Two of these plates sandwich the jaws of a hand-worked bone-pin cutter and tie the jaws' pivot bolts together against the cut.

Datum: the midpoint between the two bolts, which stand 40 mm apart. Their ground shoulders are 10.96 mm in diameter and 19.26 mm long, with a 0.5 mm fillet under the head. Each shoulder spans one 9.6 mm jaw and both plates, and 0.06 mm of side play must remain. A loose 4 mm roller lies between the jaws at the datum, and the plates must keep it in.

The pin being cut lies ahead of the bolts, so stay within 15 mm of the line through them on that side. At worst the bolts pull the pair apart with 42 kN. The cutter is washed and steamed at 134 °C after each use. We need 4,000 a year.

The stack fixes the thickness: (19.26 − 0.06 − 9.6) / 2 = 4.8 mm. That suits 5 mm plate of 420 stainless, laser-cut, reamed, hardened to 52 HRC and ground on both faces.

I make the plate 28 mm wide, which stays 1 mm inside the limit by the pin. Each plate carries 21 kN, and beside a hole it has 17 × 4.8 mm of metal, so the stress is about 260 MPa. The ends are arched at R22 and reach 12 mm past the hole centres, for 64 mm overall. With no opening at the middle, the plates shut the roller in.

The holes are 11 mm, a running fit on the shoulders. Each is countersunk to 12 mm on the outer face to clear the fillet under the bolt's head. The outer rim has a 1 mm chamfer, since gloves and cloths pass over it. The plate is symmetrical, so it serves on either side.

CAD program (CadQuery, mm):

```python
"""Strap."""

import cadquery as cq

STRAP_T = 4.8
BORE = 11
ROOT_R = 0.5  # fillet under a head, cleared by a countersink
MOUTH_D = BORE + 2 * ROOT_R
PIVOT_Y = 20
STRAP_W, STRAP_L, STRAP_END_R, STRAP_CORNER_R, STRAP_CHAMFER = 28, 64, 22, 2, 1

strap = (
    cq.Workplane("XY")
    .slot2D(STRAP_L, 2 * STRAP_END_R, 90)
    .extrude(STRAP_T)
    .intersect(cq.Workplane("XY").rect(STRAP_W, 2 * STRAP_L).extrude(STRAP_T))
    .edges("|Z")
    .fillet(STRAP_CORNER_R)
    .faces(">Z")
    .edges()
    .chamfer(STRAP_CHAMFER)
    .faces(">Z")
    .workplane(origin=(0, 0, STRAP_T))
    .pushPoints([(0, PIVOT_Y), (0, -PIVOT_Y)])
    .cskHole(BORE, MOUTH_D, 90)
)

result = strap
```
